- What it does: fills the top opening in the end guard of a work platform, shows the machine's name, and at one end backs the control console.
- Guard uprights: 30 mm tubes, 378 mm between centres, straight for 111 mm above their feet.
- Openings: EN 280 allows 550 mm. The next bar's top is 448 mm below the uprights' feet; the hoop's underside is 156 mm above them.
- Console: 328 mm wide and 100 mm high, its foot level with the uprights' feet. It is fixed to the plate's back.
- A person may lean on the middle with 200 N.
- Humid greenhouse; two a machine, 200 a year.

Without a plate the opening is 448 + 156 = 604 mm, over the limit. A plate that starts at the uprights' feet leaves 448 mm below and 60 mm above it.

I make it a rectangle with clipped lower corners, 346 x 96 x 3 mm, laser-cut from S235 and painted.

- 348 mm is the distance between the tubes' inner faces, and the tubes are welded down before the plate goes in. A plate of that width has no play; 346 mm leaves 1 mm a side for the weld to fill. The plate stands between them and is welded along both edges.
- 96 mm stays on the straight part of the uprights, so the ends need no curve.
- Both lower corners are clipped by 6 x 6 mm. Square ones would land on the weld bead round each upright's foot, about 3 mm high, and the plate wouldn't seat.
- Taken as merely resting on its ends, it bears the lean with 200 x 346 / 4 = 17.3 N m on 144 mm³, or 120 MPa against 235.

There are no holes. The console is welded to the back, and the front stays free for the name.

The part in CadQuery (millimetres):

```python
"""Name plate."""

import cadquery as cq

POST_X = 189
HOOP_D = 30
NAME_PLATE_H, NAME_PLATE_T = 96, 3
NAME_PLATE_PLAY, NAME_PLATE_CLIP = 1, 6  # a gap on each side for the weld to fill; lower corners that clear the weld round each upright's foot


def make_name_plate():
    width = 2 * (POST_X - HOOP_D / 2 - NAME_PLATE_PLAY)
    return (
        cq.Workplane("XY")
        .box(width, NAME_PLATE_T, NAME_PLATE_H, centered=(True, True, False))
        .edges("|Y and <Z")
        .chamfer(NAME_PLATE_CLIP)
    )


result = make_name_plate()
```
